On top of a driverless truck's mast sits a small sheet-steel box for an antenna and a red rear lamp. This is its end wall toward the forks, 40 a year, indoors in damp air. Measured from the middle of the box floor's upper face, the folded hood that it closes is 160 mm wide up to a height of 28 mm, then tapers to 90 mm at 102 mm. The floor sheet, 3 mm thick, butts against the wall as well. Four posts, 10 mm in diameter, stand on its inside at 68 mm to each side and 9 mm up, and at 34 mm to each side and 87 mm up; they hold the removable front. The oval lamp, 104 x 44 mm, is centred 57 mm up, with two M4 screws 76 mm apart and two leads in the middle, one above the other: its feed, 6 mm thick, and one of 4 mm that goes on to a spot lamp.

Hood, floor and posts all end at this wall, so it is the piece that ties the box together by welding. It is a flat blank of 3.04 mm DC01, laser-cut and powder-coated with the welded box. The posts and the lamp both hang on it.

The outline repeats the outside of the hood, with the same rounded bends, and reaches 3 mm lower to cover the edge of the floor. All the joints can then be welded along plain butting edges, and no flange has to be folded.

A 14 mm hole passes both of the lamp's leads, which take 10 mm together. Two 4.5 mm holes, 76 mm apart, take the lamp's screws, with nuts behind them that can be reached while the front is off.

CAD program (CadQuery, mm):

```python
"""Box back.

Drawn in the truck's place: x points toward the forks, z up from the ground.
The middle of the box floor's upper face is at (-254, 0, 1792.57), and this wall's inside at x = -208.
"""

import cadquery as cq

SKIN = 1.9
SHEET = 3.04
STOUT = 9.53
CLEAR = {3: 3.4, 4: 4.5, 5: 5.5, 6: 6.6, 8: 9, 10: 11, 12: 13.5, 16: 17.5}  # ISO 273 medium
MARKER_PITCH = 76
CROSSBAR_TOP = 1780
BOX_PLATE_TOP = CROSSBAR_TOP + STOUT
BOX_X, BOX_HALF, BOX_KNEE, BOX_TOP_HALF, BOX_H = (-300, -208), 80, 28, 45, 102
BOX_FLOOR_TOP = BOX_PLATE_TOP + SHEET
REAR_LAMP_Z = 1850

BOX_LINE = [(-BOX_HALF, 0), (-BOX_HALF, BOX_KNEE), (-BOX_TOP_HALF, BOX_H), (BOX_TOP_HALF, BOX_H), (BOX_HALF, BOX_KNEE), (BOX_HALF, 0)]
REAR_MARKER = cq.Workplane("YZ", origin=(BOX_X[1] + SHEET, 0, REAR_LAMP_Z))


def box_end(x, t):
    """An end of the top box, from x toward the forks."""
    return (
        cq.Workplane("YZ", origin=(x, 0, BOX_FLOOR_TOP))
        .polyline([(-BOX_HALF, -SHEET), *BOX_LINE[1:-1], (BOX_HALF, -SHEET)])
        .close()
        .extrude(t)
        .edges("|X and (not <Z)")
        .fillet(2 * SKIN)
    )


back = (
    box_end(BOX_X[1], SHEET)
    .copyWorkplane(REAR_MARKER)
    .pushPoints([(0, 0)])
    .hole(14)
    .pushPoints([(-MARKER_PITCH / 2, 0), (MARKER_PITCH / 2, 0)])
    .hole(CLEAR[4])
)

result = back
```
